Users of a bench instrument start a cycle and change its mode with two round push caps, so 3,000 a year are needed. Each cap works a tactile switch that clicks at 2.6 N after 0.25 mm and also returns it; with distances taken forward from the circuit board's face, the switch's 3.5 mm plunger ends at 13 mm, and the front panel has an 18.1 mm hole on the same axis, with a flat rear rim at 9.6 mm and its outer face at about 13 mm. The cap is put in from behind before the board, must not fall out or rattle far, may be pressed off centre, and is wiped with 70% ethanol.

A cap that is seen and touched, 3,000 times a year, suits injection moulding in ABS. How ABS stands the alcohol is to be tested.

The cap is 17.5 mm across, which leaves 0.3 mm all round in the hole. Its 2 mm top rests on the plunger at 13 mm, so the face lies at 15 mm, about 2 mm proud of the panel, and can still be felt when pressed.

A flange 21.5 mm across sits behind the panel and keeps the cap in. It has 0.4 mm of play to the rim, so tolerances cannot hold the switch pressed. A collar of 3.7 mm bore fits loosely over the plunger and centres the cap without gripping it.

The skirt runs back to 0.6 mm from the board. A cap pressed at its edge tips only until the skirt touches there. The skirt's wall is 1.3 to 1.5 mm, with about 1° of draft, and the front edge is rounded by 0.8 mm.

The model, in build123d:

```python
"""Button. The origin is the middle of its outer face and Z points forward, so the board's face is at z = -15.

BUTTON_Y, BUTTON_SEAT and PANEL_Y place the cap's face, the panel's rear rim and the board's face in the instrument, whose Y points to the rear.
"""

from build123d import *

BUTTON_D = 17.5
BUTTON_Y = -61.2
BUTTON_SEAT = -55.8
PLUNGER_D = 3.5
CAP_PLAY, CAP_STOP = 0.4, 0.6  # a cap's gaps to the panel and to the board
PANEL_Y = -46.2


def turned(*profile):
    """A round body from its (radius, height) outline."""
    with BuildPart() as body:
        with BuildSketch(Plane.XZ):
            Polygon(*profile, align=None)
        revolve(axis=Axis.Z)
    return body.part


def ring(outer, bore, length):
    return turned((bore / 2, 0), (outer / 2, 0), (outer / 2, length), (bore / 2, length))


def socket():
    """A collar that sits loosely on a tactile switch's plunger; the panel keeps the cap on."""
    return Pos(0, 0, -2.5) * ring(5.8, PLUNGER_D + 0.2, 2.5)


r, seat, skirt = BUTTON_D / 2, BUTTON_Y - BUTTON_SEAT - CAP_PLAY, BUTTON_Y - PANEL_Y + CAP_STOP
with BuildPart() as button:
    add(turned((0, 0), (r - 0.1, 0), (r, seat), (r + 2, seat), (r + 2, seat - 1.2), (r, seat - 1.2), (r - 0.1, skirt), (r - 1.4, skirt), (r - 1.6, -2), (0, -2)))
    fillet(button.edges().sort_by(Axis.Z)[-1], 0.8)
    add(Pos(0, 0, -2) * socket())

result = button.part
```
